A drone's camera head, up to 440 g, tilts through 90° in a cradle. This part carries the bearing on one side and must unscrew so that the camera can be drawn out sideways. Take the tilt axis and the camera's side face as datum. A shoulder screw, 4 mm across with a 6 mm shoulder, stands out from that face and runs in a bought flanged bush: body 5.5 mm across and 3.25 mm long, flange 9.5 mm across and 0.75 mm thick. Two cradle lugs offer M3 threads 33.5 mm ahead of and behind the axis and 13.5 mm above it. Their faces lie 1.85 mm outboard of the camera and start 9 mm above the axis; the cradle's top plate is 20 mm above it. End play should be 0.1 mm each way. Shocks reach 19 N across the axis and 37 N along it. Annual quantity: 200.

Removal sideways suggests a flat plate screwed to the outside of the two lugs. I print it solid in ASA, lying flat with its boss up, so that it needs no support.

The plate is 3.3 mm thick, which takes the bush's 3.25 mm body in a 5.5 mm press-fit bore. A 10 mm boss stands 1.75 mm proud on the inner side. With the lug faces 1.85 mm from the camera, that leaves 0.1 mm of end play toward the plate and takes the end thrust directly. The other way, the screw's head stands 6 - 0.1 - 5.05 - 0.75 = 0.1 mm off the bush's flange.

The upper bar is 82 mm long and stops 0.3 mm under the cradle's plate. From it the outline narrows to a 14 mm disc, which backs the bush's flange. An end thrust of 37 N, 9 mm below the bar, bends a section 28 mm wide: 333 N mm / 50.8 mm³ = 6.6 MPa. The bar beside it is only 10.7 mm high and is loaded harder. Taken as hinged at the screws, each side carries 18.5 N. Over 19.5 mm this bends the bar: 361 N mm / 19.4 mm³ = 18.6 MPa. Acting 14.35 mm below the bar's middle, it also twists it: 265 N mm / 31.5 mm³ = 8.4 MPa. Together that is √(18.6² + 3 × 8.4²) = 23.6 MPa, against some 40 MPa for solid ASA printed flat, so the bar holds. Holes of 3.4 mm give the M3 screws some room for alignment.

The model, in build123d:

```python
"""Cheek. Carries the bush; its boss takes the camera's end thrust. With it unscrewed, the camera draws out of the cradle sideways.

The tilt axis is z, x points forward and y up in the drone. z = 0 is the middle of the plate's thickness, and the camera's side face lies at z = -3.5, so the boss points down here: turn the part over to print it.
"""

from build123d import *

PLY = 3
TRAY_TOP = 9
CAMERA, CAMERA_AT = (36, 56, 38), (-243, 0, -25)
END_PLAY = 0.1
BUFFER, BUFFER_PITCH = 8, (72, 84)
CRADLE_T = 3
CHEEK_T = 3.3
CHEEK_SCREWS = ((33.5, 13.5), (-33.5, 13.5))


def curve(points):
    return Edge.make_spline([Vector(p) for p in points], parameters=list(range(len(points))))


def outline(*runs):
    """A closed wire: a list of points is a smooth curve, one point a corner, and straight lines join them."""
    runs = [[Vector(p) for p in run] if isinstance(run, list) else [Vector(run)] for run in runs]
    edges = []
    for run, following in zip(runs, runs[1:] + runs[:1]):
        if len(run) > 1:
            edges.append(curve(run))
        if (run[-1] - following[0]).length > 1e-6:
            edges.append(Edge.make_line(run[-1], following[0]))
    return Wire(edges)


def round_face(x, y, d):
    return Face(Wire.make_circle(d / 2, Plane((x, y, 0), x_dir=(3, 4, 0))))


def flat(face, thick, *holes):
    with BuildPart() as plate:
        with BuildSketch():
            add(face)
            for hole in holes:
                add(hole, mode=Mode.SUBTRACT)
        extrude(amount=thick / 2, both=True)
    return plate.part


def with_tabs(face, *tabs):
    with BuildSketch() as plate:
        add(face)
        for tab in tabs:
            add(tab)
    return plate.face()


BUSH_Y = -CAMERA[1] / 2 - 6 + 0.85  # under the flange, on a shoulder of 6
CRADLE_TOP = TRAY_TOP - PLY - BUFFER - CAMERA_AT[2]
HIGH = (Align.CENTER, Align.CENTER, Align.MAX)

wide, top = BUFFER_PITCH[0] / 2 + 5, CRADLE_TOP - CRADLE_T - 0.3
face = with_tabs(Face(outline((wide, top), (-wide, top), (-wide, 9), (-14, 9), (-7, 0), (7, 0), (14, 9), (wide, 9))), round_face(0, 0, 14))
with BuildPart() as cheek:
    add(flat(face, CHEEK_T, *(round_face(*p, 3.4) for p in CHEEK_SCREWS)))
    Cylinder(5, -CAMERA[1] / 2 - END_PLAY - BUSH_Y - CHEEK_T / 2, align=HIGH)
    Hole(2.75)

result = cheek.part
```
